A slide on a take-out robot drives itself along a fixed rack, and this is the gear that does it. Distances are from the gearbox's face. The shaft is 14 mm thick and 35 long, with a shoulder at 4, a 5 x 5 x 25 key that starts at 7, and an M5 thread in its end. It passes through a 34 mm opening in a plate that ends at 15. The rack is module 2 with a 20° pressure angle. It lies from 21 to 45, its pitch line 25 mm from the shaft's axis, and the wall behind it stands at 45. Peak force at the teeth is 1,130 N in both directions, at up to 375 rpm, with grease and some dust. A 22 mm washer, 3 thick, with an M5 screw is available for the shaft's end. 600 are needed a year.

A pitch radius of 25 mm at module 2 means 25 teeth. They run from 20 to 42 mm, which covers 21 mm of the rack and leaves 3 mm to the wall. Bending at the tooth root is about 1,130 / (21 x 2 x 0.34) = 79 MPa. Wear from constant reversing matters more, so I choose 16MnCr5, turned, hobbed, broached and case-hardened, with the bore ground afterwards.

The hub is 28 mm thick. It passes the 34 mm opening with 3 mm all round, and the hob runs out freely over it. The key's flat side carries 28.3 N m / 7 mm = 4 kN on 20 x 2 mm, about 100 MPa.

The bore ends at 35.5, half a millimetre past the shaft, so the end screw pulls the pinion against the shoulder. A 24 mm recess sinks the washer and most of the screw's head, because only 3 mm is free beyond the teeth.

The model, in build123d:

```python
"""Kick pinion."""

import math
from collections import namedtuple
from build123d import *

Flange = namedtuple("Flange", "spigot circle screw shaft shaft_l")
GEAR_FACES = {60: Flange(40, 52, 5, 14, 35), 80: Flange(60, 70, 6, 20, 40)}
SHOULDER = 4
Key = namedtuple("Key", "w length shaft_depth hub_depth")
KEYS = {60: Key(5, 25, 3, 2.3), 80: Key(6, 28, 3.5, 2.8)}
MODULE, PINION_TEETH, BACKLASH, PRESSURE_ANGLE = 2, 25, 0.1, 20
TOOTH_PITCH = math.pi * MODULE
Pinion = namedtuple("Pinion", "hub start end floor washer")
PINIONS = {60: Pinion(28, 20, 42, 35.5, 22), 80: Pinion(36, 30, 52, 41, 28)}
LEAD_IN = 0.5
WAYS = {"+X": (1, 0, 0), "-X": (-1, 0, 0), "+Y": (0, 1, 0), "-Y": (0, -1, 0), "+Z": (0, 0, 1), "-Z": (0, 0, -1)}
CUT = Mode.SUBTRACT
HERE = (Location(),)


def across(axis, level):
    """The sketch plane across an axis; its coordinates are the other two, in the order x, y, z."""
    return {"X": Plane.YZ.offset(level), "Y": Plane.XZ.offset(-level), "Z": Plane.XY.offset(level)}[axis]


def box(u0, u1, v0, v1):
    return [(u0, v0), (u1, v0), (u1, v1), (u0, v1)]


def outline(plane, corners, radius=0):
    """A sketch through corners (u, v) or (u, v, radius)."""
    points, ends = [Vector(c[:2]) for c in corners], []
    with BuildSketch(plane) as sketch:
        with BuildLine():
            for k, p in enumerate(points):
                r = corners[k][2] if len(corners[k]) > 2 else radius
                a, b = ((points[(k + step) % len(points)] - p).normalized() for step in (-1, 1))
                half = math.radians(a.get_angle(b)) / 2
                ends.append([p + side * (r / math.tan(half)) for side in (a, b)])
                if r:
                    ThreePointArc(ends[-1][0], p + (a + b).normalized() * (r / math.sin(half) - r), ends[-1][1])
            for (_, start), (end, _) in zip(ends, ends[1:] + ends[:1]):
                if (end - start).length > 1e-5:
                    Line(start, end)
        make_face()
    return sketch.sketch


def pad(axis, start, end, corners, radius=0, mode=Mode.ADD):
    extrude(outline(across(axis, start), corners, radius), end - start, dir=WAYS["+" + axis], mode=mode)


def turned(profile, places=HERE, mode=Mode.ADD):
    """A profile (radius, z) revolved about the z of each place."""
    solid = revolve(outline(Plane.XZ, profile), Axis.Z, mode=Mode.PRIVATE)
    with Locations(*places):
        add(solid, mode=mode)


def barrel(d, start, end, places=HERE, mode=Mode.ADD, bore=0):
    turned(box(bore / 2, d / 2, start, end), places, mode)


def gear(teeth, start, end):
    """Involute teeth along z, the first on +x."""
    r, angle = MODULE * teeth / 2, math.radians(PRESSURE_ANGLE)
    base, root, tip = r * math.cos(angle), r - 1.25 * MODULE, r + MODULE

    def flank(radius, k, side):
        roll = math.acos(min(base / radius, 1))
        turn = k * math.tau / teeth + side * ((TOOTH_PITCH / 2 - BACKLASH) / (2 * r) + math.tan(angle) - angle - math.tan(roll) + roll)
        return radius * math.cos(turn), radius * math.sin(turn)

    with BuildSketch(Plane.XY.offset(start)) as sketch:
        with BuildLine():
            for k in range(teeth):
                for side in (-1, 1):
                    Line(flank(root, k, side), flank(base, k, side))
                    ThreePointArc(flank(base, k, side), flank(r, k, side), flank(tip, k, side))
                RadiusArc(flank(tip, k, -1), flank(tip, k, 1), -tip)
                RadiusArc(flank(root, k, 1), flank(root, k + 1, -1), -root)
        make_face()
    extrude(sketch.sketch, end - start, dir=WAYS["+Z"])


def pinion(size):
    """Keyed on the gearbox's shaft, and drawn against its shoulder by the end screw."""
    s, key, r = PINIONS[size], KEYS[size], GEAR_FACES[size].shaft / 2
    gear(PINION_TEETH, s.start, s.end)
    barrel(s.hub, SHOULDER, s.start)
    turned([(0, SHOULDER), (r + LEAD_IN, SHOULDER), (r, SHOULDER + LEAD_IN), (r, s.floor), (s.washer / 2 + 1, s.floor), (s.washer / 2 + 1, s.end), (0, s.end)], mode=CUT)
    pad("Z", SHOULDER, s.floor, box(0, r + key.hub_depth, -key.w / 2, key.w / 2), mode=CUT)


with BuildPart() as p:
    pinion(60)

result = p.part
```
